The rider of a small skateboard stands on this piece, and two steering trucks are screwed to its flat underside. Measured from mid-length on the centreline, nose negative, the axles are at -240 and 257 mm, and 4.2 mm tapping screws enter 14 mm deep at -250, -199.5, 216.5 and 267 mm, each 20 mm to either side. A 1000 N rider may stand anywhere between the axles. At full lean a wheel's outer edge, some 70 mm from the centreline, comes within about 4 mm of the underside's plane, so extra room there is welcome. The board must go into a carton 700 x 160 mm inside, is carried by hand and used outdoors in dry weather; 20,000 are needed a year.

Bending at mid-span decides the section: 1000 x 497 / 4 = 124 Nm. Solid maple, 140 wide and 17 thick with its grain lengthwise, has 18 MPa there and sags about 4 mm. The thickness also leaves 2.5 mm of wood under pilot holes of 3 x 14.5 mm, so no screw breaks through the standing face.

The plank is 610 long, well inside the carton. Its sides are parallel round the middle, then curve in to a round nose and to a tail 74 wide with clipped corners. At the axles it is only about 89 and 106 wide, so the rising edge of a wheel passes partly outside it.

A router cuts the outline and drills the holes in two set-ups, and the board is then painted. The standing face has edges of R3 for hands and feet, the underside R1.

CAD program (FreeCAD, mm):

```python
"""Deck, lying upside down: the standing face is on z = 0, the underside with its pilot holes on z = DECK_T, and the nose points to -x."""

import math

import FreeCAD as App
import Part
from FreeCAD import Vector

DECK_L, DECK_W, DECK_T = 610, 140, 17
NOSE_FROM, TAIL_FROM = -40, 130  # the sides are parallel between these
NOSE_CAP, NOSE_W = 22, 64  # length and width of the round tip
TAIL_W, TAIL_CLIP = 74, 3
TOP_EDGE_R, UNDER_EDGE_R = 3, 1
FRONT_AXLE, REAR_AXLE = -240, 257
PILOT_D, PILOT_DEPTH = 3, 14.5
HOLE_IN = -40.5
HOLE_OUT = 10
HOLE_Y = 20
TRUCKS = [(FRONT_AXLE, -1), (REAR_AXLE, 1)]  # axle and the way the truck faces
HOLES = [(x, side * HOLE_Y) for x in (HOLE_IN, HOLE_OUT) for side in (1, -1)]


def arc_radius(from_x, to_x, to_w):
    """Radius of the arc that leaves the parallel side at from_x, tangent to it."""
    dx, dy = to_x - from_x, (DECK_W - to_w) / 2
    return (dx**2 + dy**2) / (2 * dy)


def arc_middle(from_x, to_x, to_w):
    """Middle of the arc that leaves the parallel side at from_x, tangent to it."""
    dx, dy = to_x - from_x, (DECK_W - to_w) / 2
    half_angle = math.atan2(dy, abs(dx))
    radius = arc_radius(from_x, to_x, to_w)
    return Vector(
        from_x + math.copysign(radius * math.sin(half_angle), dx),
        DECK_W / 2 - radius * (1 - math.cos(half_angle)),
        0,
    )


def nose_corner():
    """Start, middle and end of the rounding between the side arc and the tip."""
    radius = NOSE_W / 2
    bow_r = arc_radius(NOSE_FROM, NOSE_CAP - DECK_L / 2, NOSE_W)
    bow_center = Vector(NOSE_FROM, DECK_W / 2 - bow_r, 0)
    cap_r = ((NOSE_W / 2) ** 2 + NOSE_CAP**2) / (2 * NOSE_CAP)
    cap_center = Vector(cap_r - DECK_L / 2, 0, 0)

    # the rounding touches both arcs from the inside
    to_bow, to_cap = bow_r - radius, cap_r - radius
    span = cap_center - bow_center
    dist = span.Length
    angle = math.atan2(span.y, span.x) + math.acos(
        (to_bow**2 - dist**2 - to_cap**2) / (2 * dist * to_cap)
    )
    cap_dir = Vector(math.cos(angle), math.sin(angle), 0)
    center = cap_center + cap_dir * to_cap
    bow_dir = (center - bow_center).normalize()
    mid_dir = (bow_dir + cap_dir).normalize()
    return center + bow_dir * radius, center + mid_dir * radius, center + cap_dir * radius


def tail_clip():
    """Point where the clipped tail corner meets the side arc."""
    radius = arc_radius(TAIL_FROM, DECK_L / 2, TAIL_W)
    angle = 2 * math.atan2((DECK_W - TAIL_W) / 2, DECK_L / 2 - TAIL_FROM) - TAIL_CLIP / radius
    return Vector(
        TAIL_FROM + radius * math.sin(angle),
        DECK_W / 2 - radius * (1 - math.cos(angle)),
        0,
    )


def flip(p):
    return Vector(p.x, -p.y, p.z)


def deck_outline():
    nose_side = Vector(NOSE_FROM, DECK_W / 2, 0)
    tail_side = Vector(TAIL_FROM, DECK_W / 2, 0)
    bow_end, corner_mid, cap_end = nose_corner()
    bow_mid = arc_middle(NOSE_FROM, bow_end.x, 2 * bow_end.y)
    clip = tail_clip()
    tail_mid = arc_middle(TAIL_FROM, clip.x, 2 * clip.y)
    tail_end = Vector(DECK_L / 2, TAIL_W / 2 - TAIL_CLIP, 0)
    outline = [
        Part.Arc(nose_side, bow_mid, bow_end),
        Part.Arc(bow_end, corner_mid, cap_end),
        Part.Arc(cap_end, Vector(-DECK_L / 2, 0, 0), flip(cap_end)),
        Part.Arc(flip(cap_end), flip(corner_mid), flip(bow_end)),
        Part.Arc(flip(bow_end), flip(bow_mid), flip(nose_side)),
        Part.LineSegment(flip(nose_side), flip(tail_side)),
        Part.Arc(flip(tail_side), flip(tail_mid), flip(clip)),
        Part.LineSegment(flip(clip), flip(tail_end)),
        Part.LineSegment(flip(tail_end), tail_end),
        Part.LineSegment(tail_end, clip),
        Part.Arc(clip, tail_mid, tail_side),
        Part.LineSegment(tail_side, nose_side),
    ]
    return Part.Face(Part.Wire([curve.toShape() for curve in outline]))


def deck_holes():
    return [(axle + way * x, way * y) for axle, way in TRUCKS for x, y in HOLES]


def edges_at(shape, z):
    return [e for e in shape.Edges if all(abs(v.Z - z) < 1e-5 for v in e.Vertexes)]


deck = deck_outline().extrude(Vector(0, 0, DECK_T))
deck = deck.makeFillet(TOP_EDGE_R, edges_at(deck, 0))
deck = deck.makeFillet(UNDER_EDGE_R, edges_at(deck, DECK_T))
pilots = [
    Part.makeCylinder(PILOT_D / 2, PILOT_DEPTH, Vector(x, y, DECK_T), Vector(0, 0, -1))
    for x, y in deck_holes()
]
deck = deck.cut(Part.makeCompound(pilots))

result = deck
Part.show(result)
```
